- Three barrels of a toy dart launcher. The block turns a third of a turn for each shot.
- Datum: the turning axis; distances forward from the breech plate glued to its rear end.
- Housing: a 27.4 mm bearing bore from 25.3 to 27 mm, and a 24.6 mm opening round the rear end.
- The breech plate has three 4 mm pegs, 3 mm long, 6.2 mm from the axis. They fit between the barrels.
- Plungers: 6.85 mm discs, 7.2 mm from the axis and 120° apart. Each has a lug 1.3 mm wide pointing at the axis, out to 4.5 mm from the plunger's own centre. They rest at 24 mm, are pushed back 11 mm, and fly forward with up to 0.05 J. The lug must keep them from twisting.
- Darts: 6 mm shanks of three fins, 0.95 mm thick.
- No round rod over 2 mm may reach a plunger.
- 100,000 a year.

All three barrels must keep their places round one axis, so they are one ABS moulding. The tubes are 10 mm thick, joined by a 27 mm disc whose skirt runs in the housing's bore.

Each tube has two bores that meet at a 2 mm wall, 24 to 26 mm from the breech. Muzzle pins from the front and chamber pins from behind form them. The wall stops the plunger and is also the lock: it is pierced only by a three-armed slot, 1.4 mm wide. The dart's fins pass, but the largest round rod that fits is 1.6 mm.

The muzzle bore is 6.6 mm and runs on to 38 mm. The chamber starts at 7.1 mm and widens toward the breech for draft, which leaves the tube's wall about 0.95 mm at its thinnest. A 1.6 mm slot through the inner side guides the plunger's lug. Between the tubes there is room for the breech plate's pegs, so the two parts locate before the glue sets.

The part in CadQuery (millimetres):

```python
"""Barrel block. z points the way it shoots; the rear end, on the breech plate, lies at z = 17."""

import math
import cadquery as cq


def tan(degrees):
    return math.tan(math.radians(degrees))


def polar(r, degrees):
    return r * math.cos(math.radians(degrees)), r * math.sin(math.radians(degrees))


RIB_DRAFT = 0.6
TUBE_R, TUBE_D, MUZZLE_Y, MUZZLE_BORE, DISC_D, DISC_Y = 7.2, 10, -55, 6.4, 27, -47
BREECH_Y = (-17, -15)
PLUNGER_Y = -41
CHAMBER_D = 7.1
TUBE_DRAFT = 0.55
DART_KEY = 1.4
LUG_SLOT_W = 1.6


def slab(u0, u1, width, h0, h1, draft):
    """A block from u0 to u1 along x, true to size at height h0, drawn to h1 while it leans in by the draft."""
    length, lean = u1 - u0, 2 * abs(h1 - h0) * tan(draft)
    return (
        cq.Workplane("XY", origin=((u0 + u1) / 2, 0, h0))
        .rect(length, width)
        .workplane(offset=h1 - h0)
        .rect(length - lean, width - lean)
        .loft(ruled=True)
    )


def turned(at, profile):
    """A solid of revolution from corners (radius, height) about the upright axis through at."""
    return (
        cq.Workplane("XZ")
        .polyline(profile)
        .close()
        .revolve(360, (0, 0), (0, 1))
        .rotate((0, 0, 0), (0, 0, 1), 37)
        .translate((*at, 0))
    )


def peg(at, d, h0, h1, draft=1.0):
    """A round post of diameter d at h0 that leans in toward h1."""
    return turned(at, [(0, h0), (d / 2, h0), (d / 2 - abs(h1 - h0) * tan(draft), h1), (0, h1)])


TUBES = [polar(TUBE_R, 120 * k) for k in range(3)]


def chamber(k):
    """The bore behind a muzzle; the plunger's lug runs in its slot, which keeps the plunger from twisting."""
    bore = peg((TUBE_R, 0), CHAMBER_D, -PLUNGER_Y, -BREECH_Y[0] - 1, -0.5).intersect(
        slab(TUBE_R - 3.1, 20, 18, -PLUNGER_Y + 1, 10, -0.5)
    )
    slot = slab(TUBE_R - TUBE_D / 2 - 0.5, TUBE_R, LUG_SLOT_W, -PLUNGER_Y, -BREECH_Y[0] - 1, -0.5)
    return bore.union(slot).rotate((0, 0, 0), (0, 0, 1), 120 * k)


def three_fins(t, r, h0, h1):
    fin = cq.Workplane("XY", origin=(-t / 4, 0, h0)).box(r + t / 4, t, h1 - h0, centered=(False, True, False))
    fins = fin
    for k in (1, 2):
        fins = fins.union(fin.rotate((0, 0, 0), (0, 0, 1), 120 * k))
    return fins


face, back = -DISC_Y, -DISC_Y - 2

barrels = turned((0, 0), [
    (0, back),
    (DISC_D / 2 - 2, back),
    (DISC_D / 2 - 1.9, back - 3.5),
    (DISC_D / 2 - 0.05, back - 3.5),
    (DISC_D / 2, back),
    (DISC_D / 2 - 0.1, face),
    (0, face),
]).faces(">Z").edges().fillet(1)

for at in TUBES:
    for h in (-MUZZLE_Y, -BREECH_Y[0]):
        barrels = barrels.union(peg(at, TUBE_D, back + 1, h, TUBE_DRAFT))

for at in TUBES:
    barrels = barrels.cut(peg(at, MUZZLE_BORE + 0.2, -MUZZLE_Y + 0.1, -PLUNGER_Y + 2, RIB_DRAFT))

# passes a dart's fins, and no rod over 1.6 mm
fins = three_fins(DART_KEY, MUZZLE_BORE / 2 - 0.1, -PLUNGER_Y - 1, -PLUNGER_Y + 3)
for at in TUBES:
    barrels = barrels.cut(fins.translate((*at, 0)))

for k in range(3):
    barrels = barrels.cut(chamber(k))


def behind_disc(edge):
    """Whether an edge lies in the disc's rear face, within its rim."""
    p = edge.positionAt(0.5)
    return abs(p.z - back) < 0.01 and math.hypot(p.x, p.y) < DISC_D / 2 - 1


barrels = barrels.edges().filter(behind_disc).fillet(0.5)

result = barrels
```
